A building-kit robot needs 500,000 of these a year. Each lines up and holds pieces that together fill three steps of an 8 mm grid.

- It fits cross-shaped holes of 4.69 mm over two gripping tips, 4.83 mm over the other two, and 1.93 mm across the slots. Blind sockets measure 4.71 mm over the gripping tips.
- It also passes round holes of 4.9 mm.
- The pieces fill 24 mm, less 0.1 mm at each outer face. Neither end may stand out of them.
- Hardest duty: on the bumper one end sits 8 mm deep in a panel and the rest carries a hub. A collision puts 6 N on the hub's outer end, 16 mm from the panel.
- A child pushes it in by hand, from either end, and pulls it out again.

The holes settle the section: a cross 4.75 mm over the tips with 1.85 mm arms. That gives 0.06 mm of grip on two tips and 0.08 mm of play at the flanks.

The bumper settles the strength. A 6 N blow 16 mm out gives 96 N mm. The cross has a section modulus of about 7 mm³, so it bends with about 14 MPa. Acetal carries that, and it slides in ABS holes without seizing.

Length is 23.7 mm, which leaves 0.15 mm at each end of the 24 mm. The outer faces take 0.1 mm of that, so the axle stays inside the pieces by 0.05 mm at each end. Both ends are chamfered by 0.4 mm to find the hole from either side. There is no head, since the axle must go in from both ends.

A plain two-plate mould forms it lying down, with no slides.

The part in build123d (millimetres):

```python
"""Axle 3."""

from functools import cache
from itertools import product as pairs_of
from math import hypot
from build123d import *

PITCH = 8
AXLE = 4.75
AXLE_ARM = 1.85
END_PLAY = 0.15  # pins and axles end this far short of the grid
LEAD_IN = 0.4
Z = Vector(0, 0, 1)
KEEP = Mode.INTERSECT
BOTH = (1, -1)


def outline(points, radius=0, sharp=()):
    """A polygon; with a radius its corners are rounded, but for those listed as sharp."""
    area = sum(a[0] * b[1] - a[1] * b[0] for a, b in zip(points, [*points[1:], points[0]]))
    with BuildSketch() as shape:
        Polygon(*(points if area > 0 else points[::-1]), align=None)
        if radius:
            fillet([v for v in shape.vertices() if all(hypot(v.X - x, v.Y - y) > 0.01 for x, y in sharp)], radius)
    return shape.sketch


def turned(points):
    """A solid of revolution about z from (radius, z) points."""
    with BuildPart() as part:
        with BuildSketch(Plane.XZ):
            add(outline(points))
        revolve(axis=Axis.Z)
    return part.part


def prism(sketch, plane, amount, taper=0, both=False):
    """The sketch laid on the plane and extruded; a taper narrows it away from the plane."""
    solids = []
    for face, way in pairs_of(sketch.faces(), BOTH if both else (1 if amount > 0 else -1,)):
        solid = Solid.extrude(face, Z * way * abs(amount))
        solids.append(solid.draft(solid.faces().filter_by(Axis.Z, reverse=True), Plane((0, 0, 0), z_dir=Z * way), taper) if taper else solid)
    return plane * (Part() + solids)


@cache
def cross():
    with BuildSketch() as shape:
        Rectangle(PITCH, AXLE_ARM)
        Rectangle(AXLE_ARM, PITCH)
        Circle(AXLE / 2, mode=KEEP)
    return shape.sketch


def shaft(z0, z1):
    """A length of cross axle with a lead-in at both ends."""
    r = AXLE / 2
    with BuildPart() as part:
        add(prism(cross(), Plane.XY.offset(z0), z1 - z0))
        add(turned([(0, z0), (r - LEAD_IN, z0), (r + LEAD_IN, z0 + 2 * LEAD_IN), (r + LEAD_IN, z1 - 2 * LEAD_IN), (r - LEAD_IN, z1), (0, z1)]), mode=KEEP)
    return part.part


units = 3

result = shaft(END_PLAY, units * PITCH - END_PLAY)
```
